This piece closes the back of a table-top forklift that pupils press together, and ties its upper rear frame to the keel; 20,000 are needed a year. From a datum at the middle of its top row, two rails push three pegs each into its front face, 48 mm to either side and 0, 12 and 24 mm down, and two keel bars push in one peg each, 6 mm to either side and 78 mm down; the pegs are 2.8 mm long with a 3.45 mm core and 3.73 mm over their ribs. It carries up to 5 N of weight indoors, should serve as a building plate on a 6 mm grid in other models, and must stay clear of the steered tyres, which leave no room lower than 30 mm below the datum beyond 45 mm from the middle.

The rails set the width at the top and the keel sets the depth. Five rows of 17 holes take the rails' pegs, and nine rows of 11 reach down to the keel bars. The upper part is 104 mm wide and ends 28 mm below the datum; the rest is 68 mm wide and passes between the tyres.

It is moulded in ABS, which is tough enough for pegs that go in and out. Holes are 3.7 mm, so the ribs grip and the cores stay free. At 7 mm thick it can take 2.8 mm pegs from both faces. If the two keel pegs bore all 5 N, each would see 2.5 / 9.35 = 0.3 MPa of shear, so strength doesn't call for a solid plate: pockets leave a 1.2 mm web between the rings.

For other models the top edge has eight pegs and each upper side three. One hole in the sixth row is 5 mm.

The model, in CadQuery:

```python
"""Rear wall. From the middle of its top row, which is 17 holes wide; the lower rows have 11."""

from math import cos, radians, sin, tan
import cadquery as cq

PITCH = 6
THICK = 7  # of plates and bars
MARGIN = 4  # last hole to edge
HOLE, WAIST = 3.7, 3.61  # a hole's mouths and its middle, in which a shaft turns on its corners (3.46)
BIG_HOLE = 5
RING_WALL, RIM, RELIEF, RELIEF_DRAFT = 0.9, 1, 0.6, 2  # rings and rim stand by the relief over the ribs
WEB, RING_FOOT, RIM_FOOT, POCKET_DRAFT = 1.2, 0.95, 1.3, 1  # the pockets between the rings
PEG_LENGTH, LEAD_IN = 2.8, 0.3
PEG_PLAY = 0.25  # across, between a peg's core and its hole: room for the rows of two blocks to shrink unlike
PEG_CRUSH, PEG_GRIP, CRUSH_RIB = 0.03, 1.2, 0.3
WALL_ROWS, WALL_WIDE_ROWS, WHEEL_ARCH = 14, 5, 3  # the rear wall narrows between the steered tyres
DRAFT = 0.6
DECK_Y = 8
FRAME_Y = 5
SLOPE = tan(radians(DRAFT))


def turned(*profile):
    """A solid of revolution about Z, from (radius, z) corners."""
    return cq.Workplane("XZ").polyline(profile).close().revolve(360, (0, 0, 0), (0, 1, 0))


def stud(d, length):
    """A round stud along Z with draft and a lead-in; its root lies a little inside the face that it stands on."""
    tip = d / 2 - SLOPE * length
    return turned((0, -0.2), (d / 2, -0.2), (tip, length - LEAD_IN), (tip - LEAD_IN, length), (0, length))


def peg(hole=HOLE, length=PEG_LENGTH, crush=PEG_CRUSH, grip=PEG_GRIP, play=PEG_PLAY):
    """A stud for a hole of that size. It slips in freely, and its three ribs grip only over the last of the way."""
    crest, sunk = (hole + crush) / 2, hole / 2 - LEAD_IN
    rib = (
        cq.Workplane("XZ")
        .polyline([(sunk, -0.2), (crest, -0.2), (crest, grip), (sunk, grip + 1)])
        .close()
        .extrude(CRUSH_RIB / 2, both=True)
    )
    part = stud(hole - play, length)
    for turn in (90, 210, 330):
        part = part.union(rib.rotate((0, 0, 0), (0, 0, 1), turn))
    return part


def pointing(x, y, angle, z=0):
    """A place whose Z axis lies in the XY plane, at that angle from X."""
    return cq.Location(cq.Plane((x, y, z), (0, 0, 1), (cos(radians(angle)), sin(radians(angle)), 0)))


def waisted(hole):
    """A block's hole, with draft toward both faces."""
    r, h = hole / 2, THICK / 2
    return turned((0, h), (r, h), (r - (HOLE - WAIST) / 2, 0), (r, -h), (0, -h))


CORNERS = [(-1, -1), (1, -1), (1, 1), (-1, 1)]


def ring(hole):
    """What stands round a hole, through the block's whole thickness."""
    top, h = hole / 2 + RING_WALL, THICK / 2
    foot = top + 2 * RELIEF * tan(radians(RELIEF_DRAFT))
    return turned((0, h), (top, h), (foot, h - 2 * RELIEF), (foot, 2 * RELIEF - h), (top, -h), (0, -h))


def pockets(around):
    """The pocket in each face between four places of the grid; around gives the hole at each of them, or None beyond the rim."""
    floor, beyond = THICK / 2 - RELIEF, 2 * (PITCH - MARGIN + RIM_FOOT)
    sketch = cq.Sketch().rect(PITCH, PITCH)
    for (a, b), hole in zip(CORNERS, around):
        corner = (a * PITCH / 2, b * PITCH / 2, 0)
        if hole:
            place = cq.Location(corner, (0, 0, 1), 45 * a * b)
            sketch = sketch.push([place]).rect(hole + 2 * RING_FOOT, 2 * PITCH, mode="s")
        else:
            sketch = sketch.push([cq.Location(corner)]).rect(beyond, beyond, mode="s")
    return (
        cq.Workplane("XY", origin=(0, 0, -floor))
        .placeSketch(sketch.reset().clean())
        .extrude(floor - WEB / 2, taper=POCKET_DRAFT)
        .mirror("XY", union=True)
    )


def placed(part, places):
    """Copies of a part at those places."""
    shape = part.val()
    return cq.Workplane("XY").pushPoints(places).eachpoint(lambda place: shape.moved(place))


def block(outline, holes, pegs, big=()):
    """A block: a rim, a ring round each hole, pockets between the rings, and pegs on the parting line. Holes are in pitches."""
    size = {hole: BIG_HOLE if hole in big else HOLE for hole in holes}
    rings = {d: [(i * PITCH, j * PITCH) for i, j in holes if size[i, j] == d] for d in sorted(set(size.values()))}
    between = sorted({(i + a / 2, j + b / 2) for i, j in holes for a, b in CORNERS})
    around = {(i, j): tuple(size.get((i + a / 2, j + b / 2)) for a, b in CORNERS) for i, j in between}

    part = (
        cq.Workplane("XY")
        .polyline(outline)
        .close()
        .extrude(THICK / 2, taper=DRAFT)
        .mirror("XY", union=True)
        .union(placed(peg(), [pointing(*p) for p in pegs]))
    )
    relief = (
        cq.Workplane("XY", origin=(0, 0, -THICK / 2))
        .polyline(outline)
        .close()
        .offset2D(-RIM, "intersection")
        .extrude(RELIEF, taper=RELIEF_DRAFT)
    )
    part = part.cut(relief).cut(relief.mirror("XY"))

    for d, points in rings.items():
        part = part.union(placed(ring(d), points), clean=False)
    for d, points in rings.items():
        part = part.cut(placed(waisted(d), points), clean=False)

    cells = cq.Workplane("XY")
    for near in dict.fromkeys(around.values()):
        if near.count(None) < 3:
            points = [(i * PITCH, j * PITCH) for (i, j), other in around.items() if other == near]
            cells = cells.add(placed(pockets(near), points))
    return part.cut(cells, clean=False)


wide, narrow = DECK_Y * PITCH + MARGIN, FRAME_Y * PITCH + MARGIN
arch, foot = -(WALL_WIDE_ROWS - 1) * PITCH - MARGIN, -(WALL_ROWS - 1) * PITCH - MARGIN
side = [(narrow, foot), (narrow, arch), (wide - WHEEL_ARCH, arch), (wide, arch + WHEEL_ARCH), (wide, MARGIN)]
holes = [(i, -j) for j in range(WALL_ROWS) for i in range(-DECK_Y, DECK_Y + 1) if j < WALL_WIDE_ROWS or abs(i) <= FRAME_Y]
pegs = [(i * PITCH, MARGIN, 90) for i in range(1 - DECK_Y, DECK_Y, 2)]
pegs += [(s * wide, -j * PITCH, 90 - 90 * s) for s in (1, -1) for j in range(0, WALL_WIDE_ROWS, 2)]

result = block(side + [(-x, y) for x, y in reversed(side)], holes, pegs, [(0, -WALL_WIDE_ROWS)])
```
